Ground plant material travels along this open tray to a drop at its front end, shaken by a feeder drive. Measure x from the rear end, along the centre line. The outlet edge must be at x 195. In one position the tray is welded to a flat foot, 62 mm wide, under x 4 to 104. In the other it is welded to an upright 3 mm web under x 5 to 130. A separate plate is welded over the rear end. The drive moves the tray by ±0.4 mm along a line 20° above level, at 50 to 100 Hz. The tray is wiped with alcohol daily. Each machine uses two, so 80 are made a year.

At 100 Hz the tray sees 0.0004 × (2π × 100)² = 158 m/s², so every gram loads the drive and the welds. I bend it from 1 mm 304 sheet, which weighs about 0.11 kg and needs some 17 N to shake.

The section is a plain U, 32 mm wide and 20 mm high outside. The two upright sides stiffen the part that overhangs its support, up to 91 mm on the foot. The bends have a 1 mm inside radius, so a cloth reaches the corners.

There are no holes or lips in the material's path, and the front is left open. The same blank serves both positions, because the supports are welded to its flat underside.

The part in CadQuery (millimetres):

```python
"""Tray."""

import cadquery as cq

TRAY_W = 32
TRAY_H = 20
TRAY_L = 195
t = 1

# The inside radius of the bends is t.
inside = (
    cq.Workplane("XY", origin=(0, 0, t))
    .box(TRAY_L, TRAY_W - 2 * t, TRAY_H - t, centered=(False, True, False))
    .edges("|X and <Z")
    .fillet(t)
)

result = (
    cq.Workplane("XY")
    .box(TRAY_L, TRAY_W, TRAY_H, centered=(False, True, False))
    .edges("|X and <Z")
    .fillet(2 * t)
    .cut(inside)
)
```
